We need a cover for the terminal box of a hydraulic power unit. The box hangs upright on the tank's rear wall, has 400 V inside, and can get oil dripped on it from hoses above.

Dimensions are in mm from the middle of the box's rim, which is 360 x 160 outside. The cover rests on four standoffs with M4 threads, at (±168, ±55), which stand 2 proud of the rim. A gasket of closed-cell nitrile sponge, 362 x 162 and 3 thick, is glued inside the cover and seals on the rim. Cable glands on the box's top wall come to within 15 of the rim, and plug sockets on its bottom wall to within 15. An M6 earth stud will be welded inside the cover at (110, 30).

Plan for 200 a year.

Oil that runs down from above must not get into the box, so the cover is a shallow tray whose skirt laps over the box and keeps most of the oil off the joint. I laser cut it from 2 mm DC01 sheet and fold up four sides, which needs no tool of its own. Steel also takes the earth stud's weld.

Outside it measures 368 x 168 mm, which leaves 2 mm of play round the box and 1 mm round the gasket. The skirt is 12 mm deep inside. As the cover stands 2 mm off the rim, the skirt laps the walls by 10 mm and stays 5 mm clear of the cable glands. A deeper skirt would soon meet them. The folds also stiffen the sheet against the gasket's push between screws that are 336 mm apart.

The corners are notched and stay open, so at the upper two some oil can run in behind the skirt and reach the joint. The gasket inside, squeezed from 3 mm to 2, does the sealing, so there is nothing to weld there. The four screw holes are 4.5 mm. The cover is powder coated.

CAD program (FreeCAD, mm):

```python
"""Box cover. Its inside face is z = 0."""

import FreeCAD as App
import Part
from FreeCAD import Vector

CLEAR = {3: 3.4, 4: 4.5, 5: 5.5, 6: 6.6, 8: 9, 10: 11, 16: 17}
BOX = (360, 160, 80)
BOX_T = 2
BOX_COVER_SCREWS = [(x * (BOX[0] / 2 - 12), y * 55) for x in (-1, 1) for y in (-1, 1)]
BOX_COVER_H, BOX_COVER_LAP = 14, 4
Z = Vector(0, 0, 1)


def block(half, length, z0, z1, radius):
    """A block along y, from x = -half to half, with its two top edges along y rounded."""
    box = Part.makeBox(2 * half, length, z1 - z0, Vector(-half, -length / 2, z0))
    edges = [e for e in box.Edges
             if abs(e.CenterOfMass.x) > half - 0.01 and e.CenterOfMass.z > z1 - 0.01]
    return box.makeFillet(radius, edges)


def channel(half, length, skirt, t, r):
    """A sheet, t thick, bent down at both sides with the outer radius r."""
    outside = block(half, length, skirt, t, r)
    inside = block(half - t, length, skirt, 0, r - t)
    return outside.cut(inside)


def holes(shape, d, places, z0, z1):
    return shape.cut([Part.makeCylinder(d / 2, z1 - z0, Vector(x, y, z0)) for x, y in places])


l, w, t = BOX[0] / 2 + BOX_COVER_LAP, BOX[1] / 2 + BOX_COVER_LAP, BOX_T
r, skirt = 2 * t, t - BOX_COVER_H

cover = channel(w, 2 * (l - r), skirt, t, r).rotated(Vector(0, 0, 0), Z, 90)
cover = cover.fuse(channel(l, 2 * (w - r), skirt, t, r)).removeSplitter()
cover = holes(cover, CLEAR[4], BOX_COVER_SCREWS, 0, t)

result = cover
Part.show(result)
```
